Under the fur of a robot cat's face lies a hard shell that nobody should feel. Design what goes between. Table z = 0, nod axis y = 0, face toward −y, mm.

The shell's skirt lies at y = −44, 109 wide, from z = 8 to 92; its flat front is at y = −67.5. The finished head is 131 wide and 102 high, its muzzle reaches y = −83, and the fur takes 1.5 of that.

Through the part must pass: eye and nose stems with 13 mm discs, at (x, z) = (±21.7, 52.9) and (0, 39.8); sound to a 2 mm microphone port at (0, 56); two touch leads with 4.3 x 2.6 plugs, near (11, 80) and (11, 18); and a driver for 3.8 mm screw heads at (±33, 66) and (±35, 26). Touch patches lie on its outside and must keep their place. Hands press with up to 50 N. Every gram loads the neck's small motor. Yearly need: 30,000.

The part is soft foam, foamed in a shut mould: the shape comes out the same each time, so the touch patches stay at the same depth under the fur. It also gives the face its muzzle, cheeks and the flats under eyes and nose. The mould's core repeats the hard shell and its rim, and the pad parts at y = −44 with the head.

Weight matters, so the inside has four upright grooves, each 17 mm wide, between ribs of 6 mm. They run out to 89% of the head's size, and the skin beyond them stays whole. The ribs also yield more easily than solid foam.

All holes run straight along y, so pins can form them: 15 mm for the stems' discs, 8 mm for the microphone's sound, 6 mm for the leads and their plugs, and 5.5 mm for the screwdriver. The head can thus be opened without peeling off the pad.

The sound hole runs through the middle rib. At 8 mm it is wider than a plain 6 mm rib, out of which it would break by 1 mm on both sides; behind the skin, sound would then spread into the grooves before it reached the port. This rib is therefore 14 mm wide from z = 49 to 63, which leaves a 3 mm wall round the hole.

The model, in build123d:

```python
"""Face pad."""

from functools import cache
from math import cos, exp, hypot, pi, radians, sin, tan, tanh
from build123d import *

FUR = 1.5  # backing and laid pile as one smooth layer
HEAD = dict(centre=(-44, 45), width=127, front=36, back=53, top=101, bottom=0, round=(2.05, 3.1), plan=(2.5, 2.3), dip=6.6)
BODY = dict(centre=(50, 45), width=122, front=74, back=71, top=101, bottom=-3, round=(2.1, 3.9), plan=(2.5, 2.55), dip=-17)
EYE_AT, EYE_SPLAY, EYE_LIFT = (23, -74.5, 53.5), 11, 5
NOSE_AT, NOSE_LIFT = (0, -83, 40.5), 6
EAR_AT, EAR_LEAN, EAR_TURN = (40.5, -39, 83), 35, 12
TAIL_AT, TAIL_DROOP = (0, 120, 22), 11  # the root, on the centre seam
EYE = Pos(EYE_AT) * Rot(0, 0, EYE_SPLAY) * Rot(90 - EYE_LIFT, 0, 0)
NOSE = Pos(NOSE_AT) * Rot(90 - NOSE_LIFT, 0, 0)
EAR_SEAT = Pos(EAR_AT) * Rot(0, EAR_LEAN, 0) * Rot(0, 0, EAR_TURN)
TAIL = Pos(TAIL_AT) * Rot(-90 - TAIL_DROOP, 0, 0)
HEAD_SEATS = [(EYE, 10, 10, 13, 1), (NOSE, 5, 5, 10, 2.5), (EAR_SEAT * Pos(0, 5), 20, 10, 18, 1)]
BODY_SEATS = [(TAIL, 12, 12, 14, 6)]
MUZZLE, WHISKER_PAD = ((0, -80, 39), (19, 30, 17), 2.6), ((15, -80, 28), (15, 30, 14), 1.4)
LIP_DART, CHEEK, TEMPLE = ((0, -76, 21), (3, 30, 14), -0.9), ((54, -60, 41), (22, 22, 25), 3.2), ((38, -62, 76), (26, 18, 20), -2)
CROWN = ((0, -44, 101), (15, 28, 20), 1.4)
HEAD_SWELLS = [MUZZLE, WHISKER_PAD, LIP_DART, CHEEK, TEMPLE, CROWN]
STEM_L = 9
ELECTRODE_T = 0.3  # patches of metallised cloth on the pads, right under the fur
BROW_LEAD = 54
CHIN_LEAD = -40
LEADS_ASIDE = 14
LEAD_HOLE_D = 6
WALL = 1.3
SHELL_DRAFT = 1.5
LIP_H, LIP_T, LIP_GAP = 2, 1.2, 0.15  # a skirt on one shell laps over the rim of the other
HEAD_PLANE, HEAD_RIM = Plane((0, *HEAD["centre"]), x_dir=(1, 0, 0), z_dir=(0, -1, 0)), (53, (36, 3), (46, 2))
FACE = (25, 2.4, 23.5)
HEAD_Y = HEAD_PLANE.origin.Y
HEAD_SCREWS = [(-33, 21), (33, 21), (-35, -19), (35, -19)]
BROW = HEAD_PLANE.location * Rot(-45, 0, 0) * Pos(0, 17, 35.2)  # flats, over which the foam is deeper
CHIN = HEAD_PLANE.location * Rot(45, 0, 0) * Pos(0, -8.5, 29.6)
PAD_HOLE_D = 15
DRIVER_HOLE_D = 5.5
MIC_Z = 56
BOOT_D = 8
PAD_HOLLOW = 0.89
PAD_RIB = 6
PAD_PITCH = 23
MIC_WALL = 3  # least foam round the sound hole


def dot(a, b):
    return sum(p * q for p, q in zip(a, b))


def steps(rings):
    """Angles from pole to pole."""
    return [pi * (i + 0.5) / rings for i in range(rings)]


def turns(points):
    """Angles once round, starting low on the right side."""
    return [2 * pi * (j / points - 0.375) for j in range(points)]


def sculpted(sizes, seats, swells):
    """A loaf, the same left and right, with its swells and flat lands: gives the reach from its centre in a direction."""
    centre = (0, *sizes["centre"])
    lands = [([tuple(v) for v in (Plane(at).origin - Vector(centre), Plane(at).x_dir, Plane(at).y_dir, Plane(at).z_dir)], *rest) for at, *rest in seats]

    def reach(way):
        d = (abs(way[0]), *way[1:])
        n, m = sizes["round"][d[2] < 0], sizes["plan"][d[1] > 0]
        long, high = sizes["back" if d[1] > 0 else "front"], sizes["bottom" if d[2] < 0 else "top"] - centre[2]
        r = (((2 * d[0] / sizes["width"]) ** m + abs(d[1] / long) ** m) ** (n / m) + abs(d[2] / high) ** n) ** (-1 / n)
        x, y, z = (c + r * k for c, k in zip(centre, d))
        r += sum(h * exp(-sum(((a - b) / w) ** 2 for a, b, w in zip((side * x, y, z), at, size))) for at, size, h in swells for side in ((1, -1) if at[0] else (1,)))
        for (at, across, up, out), length, width, blend, pull in lands:
            if dot(d, out) > 0.3:
                flat = dot(at, out) / dot(d, out)
                off = [flat * k - o for k, o in zip(d, at)]
                t = min(max(hypot(max(abs(dot(off, across)) - length + width, 0), dot(off, up)) - width, 0) / blend, 1)
                r += (flat - r if flat < r else pull * tanh((flat - r) / pull)) * (1 - t * t * (3 - 2 * t))
        return r

    return reach


HEAD_REACH, BODY_REACH = sculpted(HEAD, HEAD_SEATS, HEAD_SWELLS), sculpted(BODY, BODY_SEATS, ())


@cache
def loaf(name, rings, points):
    """Rings of points from nose to tail on the head or the body."""
    sizes, reach = {"head": (HEAD, HEAD_REACH), "body": (BODY, BODY_REACH)}[name]
    ways = [[Vector(sin(u) * cos(v), -cos(u), sin(u) * sin(v)).rotate(Axis.X, sizes["dip"]) for v in turns(points)] for u in steps(rings)]
    return [[Vector(0, *sizes["centre"]) + way * reach(tuple(way)) for way in row] for row in ways]


def under_fur(sizes, reach, rise, aside):
    """The point of a loaf, so many degrees above and beside its nose, that lies behind an electrode."""
    way = Vector(0, -1, 0).rotate(Axis.Z, aside).rotate(Axis.X, -rise)
    return Vector(0, *sizes["centre"]) + way * (reach(tuple(way)) - FUR - ELECTRODE_T)


def round_rim(rim, v):
    """The point at the angle v on a rim: half width, then (reach, fullness) to either side."""
    reach, n = rim[2] if sin(v) > 0 else rim[1]
    r = (abs(cos(v)) ** n + abs(sin(v)) ** n) ** (-1 / n)
    return Vector(rim[0] * r * cos(v), reach * r * sin(v))


def ring(spots):
    return Wire([Edge.make_spline(spots, periodic=True, parameters=list(range(len(spots) + 1)))])


def lofted(grid, inset, poles=True):
    """The solid through rings of points, moved inward square to its skin by inset."""
    count, wires = len(grid[0]), []
    over = count // 2 if poles else 0  # past a pole lies the far side of the same ring
    padded = [grid[0][over:] + grid[0][:over], *grid, grid[-1][over:] + grid[-1][:over]]
    for before, here, after in zip(padded, grid, padded[2:]):
        spots = [p - (b - a).cross(here[(j + 1) % count] - here[j - 1]).normalized() * inset for j, (a, p, b) in enumerate(zip(before, here, after))]
        if here is grid[0] or here is grid[-1]:  # the end rings lie flat
            normal = (spots[0] - spots[count // 2]).cross(spots[count // 4] - spots[-count // 4]).normalized()
            middle = sum(spots, Vector()) / count
            spots = [p - normal * (p - middle).dot(normal) for p in spots]
        wires.append(ring(spots))
    return Solid.make_loft(wires)


@cache
def head(inset=0):
    return lofted(loaf("head", 44, 96), inset)


def zone(x=(-200, 200), y=(-200, 200), z=(-200, 200)):
    """A block between these limits."""
    return Solid.make_box(x[1] - x[0], y[1] - y[0], z[1] - z[0], Plane((x[0], y[0], z[0])))


def oval(rim, inset=0.0, z=0.0, size=1.0, slope=0.0):
    """A rim's outline at height z, scaled by size, and inset by a wall that leans as size changes by slope a millimetre."""
    def drawn_in(e):
        return e * size - inset * hypot(1, e * slope)

    smaller = (drawn_in(rim[0]), *[(drawn_in(reach), n) for reach, n in rim[1:]])
    return ring([round_rim(smaller, v) + (0, 0, z) for v in turns(32)])


@cache
def tub(rim, profile, side, inset):
    """Half a core, from its rim on z = 0 to its flat floor. With an inset it is the room inside, which runs on past the rim."""
    depth, full, floor = profile

    def size(h):
        return (1 - (max(h, 0) / depth) ** full) ** (1 / full) - tan(radians(SHELL_DRAFT)) * h / rim[0]

    start = -LIP_H - 1 if inset else 0
    levels = [start + (floor - inset - start) * sin(k / 13 * 1.2) / sin(1.2) for k in range(14)]
    return Solid.make_loft([oval(rim, inset, side * h, size(h), (size(h + 0.01) - size(h)) / 0.01) for h in levels])


@cache
def face_core(inset=0):
    return (HEAD_PLANE.location * tub(HEAD_RIM, FACE, 1, inset)).cut(*(flat * zone((-45, 45), (-30, 30), (-inset, 20)) for flat in (BROW, CHIN)))


def other_side(at):
    """The same place on the cat's right, for a piece that is symmetric in itself."""
    origin, across, out = (Vector(-v.X, v.Y, v.Z) for v in (Plane(at).origin, Plane(at).x_dir, Plane(at).z_dir))
    return Location(Plane(origin, x_dir=-across, z_dir=out))


EYES = [EYE, other_side(EYE)]
STEMS = [*EYES, NOSE]
FACE_LEADS = [under_fur(HEAD, HEAD_REACH, rise, LEADS_ASIDE) for rise in (BROW_LEAD, CHIN_LEAD)]


def stem_xz():
    """x and z of the stems of eyes and nose, 2 mm short of their tips."""
    ends = [(at * Pos(0, 0, -STEM_L + 2)).position for at in STEMS]
    return [(round(p.X, 1), round(p.Z, 1)) for p in ends]


def shrunk(skin, sizes, share=PAD_HOLLOW):
    return skin(FUR).scale(share, about=(0, *sizes["centre"]))


@cache
def head_grooves():
    ribs = [zone(x=(k * PAD_PITCH - PAD_RIB / 2, k * PAD_PITCH + PAD_RIB / 2)) for k in (-1, 0, 1)]
    half = BOOT_D / 2 + MIC_WALL
    ribs.append(zone(x=(-half, half), z=(MIC_Z - half, MIC_Z + half)))  # the middle rib is wider round the sound hole
    return (shrunk(head, HEAD) & zone(x=(PAD_RIB / 2 - 2 * PAD_PITCH, 2 * PAD_PITCH - PAD_RIB / 2))).cut(*ribs)


def skirt(plane, rim, more=0):
    """The band round a shell's rim, as a full disc."""
    return Solid.extrude(plane * Face(oval(rim, -LIP_GAP - LIP_T - more, -LIP_H)), plane.z_dir * (LIP_H + WALL + more))


with BuildPart() as pad:
    add(head(FUR))
    add(zone(y=(-200, HEAD_Y)), mode=Mode.INTERSECT)
    add(head_grooves(), mode=Mode.SUBTRACT)
    add(face_core(), mode=Mode.SUBTRACT)
    add(skirt(HEAD_PLANE, HEAD_RIM), mode=Mode.SUBTRACT)
    with BuildSketch(Plane.XZ):
        with Locations(*stem_xz()):
            Circle(PAD_HOLE_D / 2)
        with Locations((0, MIC_Z)):
            Circle(BOOT_D / 2)
        with Locations(*[(p.X, p.Z) for p in FACE_LEADS]):
            Circle(LEAD_HOLE_D / 2)
        with Locations(*[(x, HEAD["centre"][1] + z) for x, z in HEAD_SCREWS]):
            Circle(DRIVER_HOLE_D / 2)
    extrude(amount=100, mode=Mode.SUBTRACT)

result = pad.part
```
